Behind a robot's elbow, four wrist cables turn back in a loop that swells and tightens as the forearm rolls. The housing is open there, and needs a cover that comes off for service.

Datum: centre of the housing's flat rim, x along its length.

- The rim is a full oval, 209 × 124 mm, with a land about 10 mm wide and a gasket 0.8 mm thick when squeezed.
- The loop needs at least 40 mm of free depth near the middle.
- A 32 mm conduit crosses outside. Its centre passes 70 mm above the rim at x −42, 35 mm to one side.
- Hosing and knocks from passing parts must not open the joint.
- It sits in plain view. 300 a year.

A dome gives the cables depth in the middle and leaves the conduit room at the end. It rises 57 mm above the rim, with about 52 mm free inside. Toward the conduit's end it draws in by 102 mm, against 62 at the other end, so the conduit passes over the slope.

It is a sand casting in A356. At 300 a year a pattern is cheap, and the metal stands knocks. The walls are about 5 mm, thinning to just over 4 on the long slope toward the conduit's end, and the rim is cast with almost 4 mm of stock and milled flat for the gasket.

Eight M5 screws follow the oval, close enough to press the gasket all round. The dome slopes over their heads, so each gets a milled notch 10 mm wide that runs outward and lets the key in from above. About 6 mm of metal stays under each head, and a 16 mm boss inside keeps every notch from breaking into the cable room.

CAD program (FreeCAD, mm):

```python
"""Elbow cap."""

import math
import FreeCAD as App
import Part
from FreeCAD import Vector


def polar(r, angle, at=(0, 0)):
    return at[0] + r * math.cos(math.radians(angle)), at[1] + r * math.sin(math.radians(angle))


CLEAR_D = 5.5
SINK_D = 10
DRAFT = math.tan(math.radians(1.2))
STOCK = 3
COVER_WALL = 4.5
GASKET = 0.8
BOSS_D = 17
ELBOW_SEAM = (47, -236, -78, -68, -62, 62, 2.6, 3)
SEAM_L, SEAM_W = math.dist(ELBOW_SEAM[:2], ELBOW_SEAM[2:4]), 2 * ELBOW_SEAM[5]
CAP_RISE = [(0, 0, 0, 0), (14, 8, 2, 2), (30, 26, 8, 7), (44, 52, 20, 17), (53, 78, 38, 31), (57, 102, 62, 47)]  # height, and how far the dome has drawn in at its -x end, its +x end and each side
CAP_GRIP = 7
CAP_BOLTS = [(x, s * y) for x, y in ((-85, 31), (-22, 53), (40, 52), (93, 23)) for s in (1, -1)]


def spline(points, start, end):
    """A cubic spline through evenly timed points, with the given end derivatives."""
    last = len(points) - 1
    poles = [points[0], points[0] + start / 3, *points[1:-1], points[-1] - end / 3, points[-1]]
    # the poles settle quickly, as each depends mostly on its own point
    for _ in range(40):
        for i in range(1, last):
            a, c = 3 if i == 1 else 2, 3 if i == last - 1 else 2
            poles[i + 1] = (points[i] * 12 - poles[i] * a - poles[i + 2] * c) / (12 - a - c)
    curve = Part.BSplineCurve()
    curve.buildFromPolesMultsKnots(poles, [4] + [1] * (last - 1) + [4], [float(k) for k in range(last + 1)], False, 3)
    return curve.toShape()


def oval(xa, ya, xb, yb, z0, z1, na, nb):
    """A section that stands on the line a to b and reaches from z0 to z1. n says how full each end is: 2 an ellipse, 5 nearly square."""
    middle, half = Vector(xa + xb, ya + yb, 0) / 2, Vector(xb - xa, yb - ya, 0) / 2
    edges = []
    for high in (z1, z0):
        lean, fine = 1.5 * DRAFT * abs(high) / half.Length, []
        for k in range(201):
            c, power = math.cos(k * math.pi / 200), 2 / (nb if k < 100 else na)
            rise = math.sin(k * math.pi / 200) ** power if 0 < k < 200 else 0
            fine.append(middle + half * ((1 - lean * rise) * math.copysign(abs(c) ** power, c)) + Vector(0, 0, high * rise))
        run = [0]
        for p, q in zip(fine, fine[1:]):
            run.append(run[-1] + (q - p).Length)
        points = [fine[0]]
        for k in range(1, 12):
            s = run[-1] * k / 12
            i = max(j for j in range(200) if run[j] <= s)
            points.append(fine[i] + (fine[i + 1] - fine[i]) * ((s - run[i]) / (run[i + 1] - run[i])))
        points.append(fine[-1])
        ways = [(Vector(0, 0, way * high) - half * lean).normalize() * (run[-1] / 12) for way in (1, -1)]
        edges.append(spline(points, *ways))
    return Part.Wire(edges)


def hull(rows, count=14):
    """A smooth solid through the rows, lofted from even steps on curves that never overshoot them."""
    steps = [max(math.dist(a[:2], b[:2]), math.dist(a[2:4], b[2:4])) for a, b in zip(rows, rows[1:])]
    rates = [[(v - u) / h for u, v in zip(a, b)] for a, b, h in zip(rows, rows[1:], steps)]
    slopes = [rates[0], *([2 * p * q / (p + q) if p * q > 0 else 0 for p, q in zip(a, b)] for a, b in zip(rates, rates[1:])), rates[-1]]
    sections = []
    for i in range(count):
        s, k = i * sum(steps) / (count - 1), 0
        while k < len(steps) - 1 and s > steps[k]:
            s, k = s - steps[k], k + 1
        t, h = s / steps[k], steps[k]
        sections.append(oval(*((1 + 2 * t) * (1 - t) ** 2 * a + t * (1 - t) ** 2 * h * p + t * t * (3 - 2 * t) * b + t * t * (t - 1) * h * q
                               for a, b, p, q in zip(rows[k], rows[k + 1], slopes[k], slopes[k + 1]))))
    return Part.makeLoft(sections, True, False, False, 8)


def bosses(spots, z0, z1, d=BOSS_D):
    """Screw bosses of diameter d at their free end."""
    return [Part.makeCone(d / 2, d / 2 + DRAFT * (z1 - z0), z1 - z0, Vector(x, y, z0)) for x, y in spots]


def notch(x, y, z0, z1):
    """Room for a screw head, open toward the outside of the dome."""
    r, a = SINK_D / 2, math.degrees(math.atan2(3 * y, x))
    far = polar(16, a, (x, y))
    p = [Vector(*polar(r, a + turn, (x, y)), z0) for turn in (90, 180, 270)]
    q = [Vector(*polar(r, a + turn, far), z0) for turn in (-90, 0, 90)]
    edges = [Part.Arc(*p), Part.LineSegment(p[2], q[0]), Part.Arc(*q), Part.LineSegment(q[2], p[0])]
    return Part.Face(Part.Wire([e.toShape() for e in edges])).extrude(Vector(0, 0, z1 - z0))


def cap_rows(wall=0.0):
    """The dome of the elbow cap, in rows that lie along the seam; they rise along Y."""
    top, n = CAP_RISE[-1][0], ELBOW_SEAM[6:]
    rises = [(-STOCK - bool(wall), *CAP_RISE[0][1:]), *CAP_RISE[1:]]
    return [(-SEAM_L / 2 + a + wall * 1.1, y, SEAM_L / 2 - b - wall, y, -SEAM_W / 2 + c + wall, SEAM_W / 2 - c - wall, *n)
            for up, a, b, c in rises for y in [up - wall * max(up / top, 0) ** 2]]


def upright(shape):
    return shape.rotated(Vector(0, 0, 0), Vector(1, 0, 0), 90)


room = upright(hull(cap_rows(COVER_WALL + 0.5)))
for boss in bosses(CAP_BOLTS, -6, 60, BOSS_D - 1):
    room = room.cut(boss)

cap = upright(hull(cap_rows())).cut(room)
cap = cap.cut(Part.makeBox(300, 200, 20, Vector(-150, -100, GASKET - 20)))
for x, y in CAP_BOLTS:
    cap = cap.cut(notch(x, y, CAP_GRIP, CAP_RISE[-1][0]))
    cap = cap.cut(Part.makeCylinder(CLEAR_D / 2, CAP_GRIP + 0.2, Vector(x, y, -0.1)))

result = cap
Part.show(result)
```
